- Closes the underside of a small vial mixer, over its motor and circuit board; taken off for service.
- Mixer's base: 74 wide and 186 long, corners R3, with a flat rim underneath.
- Datum: the base's centre line and front edge. M3 threads, 8 deep, at x ±31, y 6 and 100. There are none further back.
- The bench is 50 mm below the rim.
- The mixer shakes at up to 2,000 rpm, and the cover must not hum with it.
- Laboratory air, now and then a spilt solvent.
- 200 a year.

Nothing loads this cover but its own vibration, so a flat sheet is enough: 5052, 1.5 mm thick, laser-cut, tumbled and anodised. No bend and no tool are needed.

At 72 x 184, with R2 corners, it stays 1 mm inside the base all round, so small errors don't show and no edge stands out to catch a hand. Four 3.4 mm holes match the threads.

Behind the rear screws 85 mm of sheet only lie against the rim. As a free tongue that length rings at 0.16 x 5,100 m/s x 0.0015 / 0.085² = 170 Hz, five times the mixer's 33 Hz, so the shaking itself doesn't drive it at its resonance; whether it rattles on the rim is to be tested.

The model, in OpenSCAD:

```openscad
// Vortex bottom. x runs from the base's centre line; the base's front edge is at y = -110, so the brief's y is 110 more than here. The face at z = 1.5 lies against the rim.

$fn = 96;

eps = 0.01;

clearance_3 = 3.4;
vortex_half = 37;
vortex_front = -110;
vortex_column_y = [8, 76];
thickness = 1.5;

vortex_lid_screws = [for (x = [-31, 31], y = [vortex_front + 6, -10]) [x, y]];

module rect(across, along, r) {
    translate([across[0] + r, along[0] + r])
        offset(r)
            square([across[1] - across[0] - 2 * r, along[1] - along[0] - 2 * r]);
}

module drill(d, span, points) {
    for (p = points)
        translate([p[0], p[1], span[0] - eps])
            cylinder(d = d, h = span[1] - span[0] + 2 * eps);
}

difference() {
    linear_extrude(thickness)
        rect([-vortex_half + 1, vortex_half - 1], [vortex_front + 1, vortex_column_y[1] - 1], 2);
    // A screw's clearance hole from the head's side.
    drill(clearance_3, [0, thickness], vortex_lid_screws);
}
```
